- Supports the front left corner of a desk's lid, so that the lid lies level with the fixed surface beside it.
- Sits on the inner face of the desk's left side, a 22 mm plywood panel. Its top is level with the lid's underside.
- Load: 160 N downward from the lid, at worst on the edge furthest from the side.
- Room: 44 mm from front to back, starting 23 mm behind the compartment's front panel, between the path of a leg bolt's washer, which is lowered through the compartment once the ledge is in place, and the path of a folding lid stay; 45 mm downward; 40 mm out from the side, so that A3 paper can be lifted past.
- Hidden while the lid is shut.
- Heated room with seasonal damp.
- 300 a year.

A small beech block does this: 22 mm out from the side, 22 high and 42 long. Its front end lies 24 mm behind the front panel, so that it clears the washer and the stay by 1 mm each. It is crosscut from square strip and left unstained, since the shut lid hides it.

It is glued to the side, with two 8 mm dowels at a quarter and three quarters of its length, at half height. With 160 N on the outer edge, the block tries to turn about its lower edge. The dowels, 11 mm above that edge, then pull with 160 × 22 / 11 = 320 N, or 160 N each, before the glued face helps.

Each dowel sits 15 mm deep in the block and 15 in the side. The block's holes are 16 mm deep, which leaves 6 mm of wood in front of them.

The model, in CadQuery:

```python
"""Ledge. The face at x = -11 is glued to the side; y runs back from the front end, z up from the underside."""

import cadquery as cq

LEDGE = 22
LEDGE_L = 42
DOWEL_D, GLUE_ROOM = 8, 1
DEEP = 15  # a dowel's depth in a thick piece

dowel_holes = (
    cq.Workplane("YZ", origin=(-LEDGE / 2, 0, 0))
    .pushPoints([(y, LEDGE / 2) for y in (LEDGE_L / 4, 3 * LEDGE_L / 4)])
    .circle(DOWEL_D / 2)
    .extrude(DEEP + GLUE_ROOM)
)

result = (
    cq.Workplane("XY")
    .box(LEDGE, LEDGE_L, LEDGE, centered=(True, False, False))
    .cut(dowel_holes)
)
```
